The rear of a robot's upper arm ends in a cast gear cover full of screw heads. We want a smooth hood over it that wipes clean and carries the cable funnel. Numbers: 3,000 a year, painted to match.

Origin on the arm's axis, seen square to the cover, mm. The cover's outline has corners (x, z, radius): (−303, 40, 45), (−303, −145, 45), (−190, −194, 60), (0, −198, none), (164, −195, 110), (164, 167, 158), (−125, 161, 125). It stands 45 deep from its joint, with 3° draft and a 36 edge radius. Fourteen M8 screws hold it, evenly spaced 10 inside the outline, with their heads sunk below its surface.
- Five M5 threads in its flank, about 8 behind the joint, at places you choose.
- Funnel on the axis: neck 154.4, with a 155.6 bead that snaps in, 2.6 behind the funnel's flange.
- Oil plug at (95, −128), to be reached with the hood on.

Loads are knocks and the drag of cables.

A large smooth shell with a snap seat, 3,000 times a year, is a job for injection moulding. ABS takes paint and knocks well.

The hood follows the cover at 1 mm distance, with a wall of 2.5 mm and the same 3° draft, so it slides on and leaves the mould the same way. Its outer edge is rounded to 39.5 mm, which keeps the wall even round the corner. The cover's blunt corner at the bottom becomes a large radius, so no line shows there.

With a 1 mm gap, the screws would pull the skin inwards. Under each one a pad fills the gap and bears on the cover. The pads lie along the draw, so they need no slides. The five holes point sideways and are drilled in a jig afterwards.

The funnel's hole is 154.7 mm: loose on the neck, but too small for the bead. A 28 mm hole gives access to the oil plug.

CAD program (FreeCAD, mm):

```python
"""Rear hood. y runs forward along the arm's axis; the cover's joint is at y = -240, and the hood reaches back from there."""

import math
import FreeCAD as App
import Part
from FreeCAD import Vector

LEAN = 1.1
CLEAR = {3: 3.4, 4: 4.5, 5: 5.5, 6: 6.6, 8: 9, 10: 11, 12: 13.5, 16: 17.5}
CASE_BOTTOM, CASE_LEFT = -198, -303
GEAR_CASE = [(CASE_LEFT, 40, 45), (CASE_LEFT, -145, 45), *[(x, CASE_BOTTOM + abs(x) * math.tan(math.radians(LEAN)), *r) for x, *r in ((-190, 60), (0,), (164, 110))], (164, 167, 158), (-125, 161, 125)]
CASE_SPLIT = -240
CASE_REAR = -285
CASE_RIM = 20
HOOD_WALL, HOOD_PLAY, HOOD_RIM = 2.5, 1, CASE_SPLIT - 0.5  # the hood over the gear cover
HOOD_REAR = CASE_REAR - HOOD_PLAY - HOOD_WALL
FUNNEL_NECK = 154.4


def outline(points, level, grown=0):
    """The edges of a polygon of (x, z) across Y, grown all round; a third number rounds that corner."""
    corners = []
    for i, (x, z, *r) in enumerate(points):
        before, after = points[i - 1], points[(i + 1) % len(points)]
        u = Vector(x - before[0], 0, z - before[1]).normalize()
        v = Vector(after[0] - x, 0, after[1] - z).normalize()
        out = Vector(u.z + v.z, 0, -u.x - v.x).normalize()
        half = u.getAngle(v) / 2
        tip = Vector(x, level, z) + out * (grown / math.cos(half))
        radius = r[0] + grown if r else 0
        reach = radius * math.tan(half)
        middle = tip - out * (radius / math.cos(half) - radius)
        corners.append((tip - u * reach, middle, tip + v * reach, radius))
    edges = []
    for i, corner in enumerate(corners):
        start, middle, end, radius = corners[(i + 1) % len(corners)]
        edges.append(Part.LineSegment(corner[2], start).toShape())
        if radius:
            edges.append(Part.Arc(start, middle, end).toShape())
    return edges


def along_rim(points, distance, count, shift=0.5):
    """Evenly spaced points at a distance inside an outline."""
    edges = outline(points, 0, -distance)
    length = sum(e.Length for e in edges)
    found = []
    for k in range(count):
        s = (k + shift) / count * length
        for edge in edges:
            if s <= edge.Length:
                break
            s -= edge.Length
        p = edge.valueAt(edge.getParameterByLength(s))
        found.append((round(p.x, 1), round(p.z, 1)))
    return found


CASE_POINTS = along_rim(GEAR_CASE, CASE_RIM / 2, 28)
CASE_PLUGS = [(95, -128)]
COVER_STOCK = 2  # on the die castings
COVER_DRAFT = 3
COVER_EDGE = 36
HOOD_SCREW, HOOD_POINTS = 10, (3, 7, 19, 21, 25)  # from the cover's parting; between which of its screws


def hood_seat(point):
    """The place of a screw on the gear cover's flank, nearest to a point of the outline."""
    inside = Vector(point[0], 0, point[1])
    rim = Part.Wire(outline(GEAR_CASE, 0))
    on = rim.distToShape(Part.Vertex(inside))[1][0][0]
    out = (on - inside).normalize()
    back = Vector(0, -1, 0)
    flank = App.Placement(Vector(on.x, CASE_SPLIT + COVER_STOCK, on.z), App.Rotation(back, out.cross(back), out, "ZXY"))
    draft = App.Placement(Vector(0, 0, 0), App.Rotation(Vector(0, 1, 0), COVER_DRAFT))
    return flank * draft * App.Placement(Vector(HOOD_SCREW, 0, 0), App.Rotation())


HOOD_SEATS = [hood_seat(CASE_POINTS[k]) for k in HOOD_POINTS]


def hood_skin(grown):
    """The gear cover's shape, grown all round."""
    slope = math.tan(math.radians(COVER_DRAFT))
    rim = grown - (CASE_SPLIT + COVER_STOCK - HOOD_RIM) * slope
    rear = CASE_REAR - grown
    smooth = [(x, z, *(r or [600])) for x, z, *r in GEAR_CASE]
    skin = Part.makeLoft([
        Part.Wire(outline(smooth, HOOD_RIM, rim)),
        Part.Wire(outline(smooth, rear, rim - (HOOD_RIM - rear) * slope)),
    ], True, True)
    return skin.makeFillet(COVER_EDGE + grown, [e for e in skin.Edges if abs(e.CenterOfMass.y - rear) < 0.001])


def hood_room():
    """With the holes for the funnel and the oil plug. Under each screw a pad bears on the gear cover."""
    height = 2 * HOOD_PLAY
    wide = 6 + height * math.tan(math.radians(30))
    section = [Vector(-HOOD_SCREW, v, w) for v, w in ((-6, 0), (6, 0), (wide, height), (-wide, height), (-6, 0))]
    pad = Part.Face(Part.makePolygon(section)).extrude(Vector(HOOD_SCREW + 20, 0, 0))
    room = hood_skin(HOOD_PLAY).cut([pad.transformed(place.toMatrix()) for place in HOOD_SEATS])
    holes = []
    for (x, z), r in (((0, 0), FUNNEL_NECK / 2 + 0.15), (CASE_PLUGS[0], 14)):
        start = CASE_REAR - HOOD_PLAY
        depth = start - HOOD_REAR
        holes.append(Part.makeCone(r, r - depth * math.tan(math.radians(1)), depth, Vector(x, start, z), Vector(0, -1, 0)))
    return room.fuse(holes)


blank = hood_skin(HOOD_PLAY + HOOD_WALL).cut(hood_room())

screw = Part.makeCylinder(CLEAR[5] / 2, 6, Vector(0, 0, HOOD_PLAY + HOOD_WALL - 5))
tools = [screw.transformed(place.toMatrix()) for place in HOOD_SEATS]

result = blank.cut(tools)
Part.show(result)
```
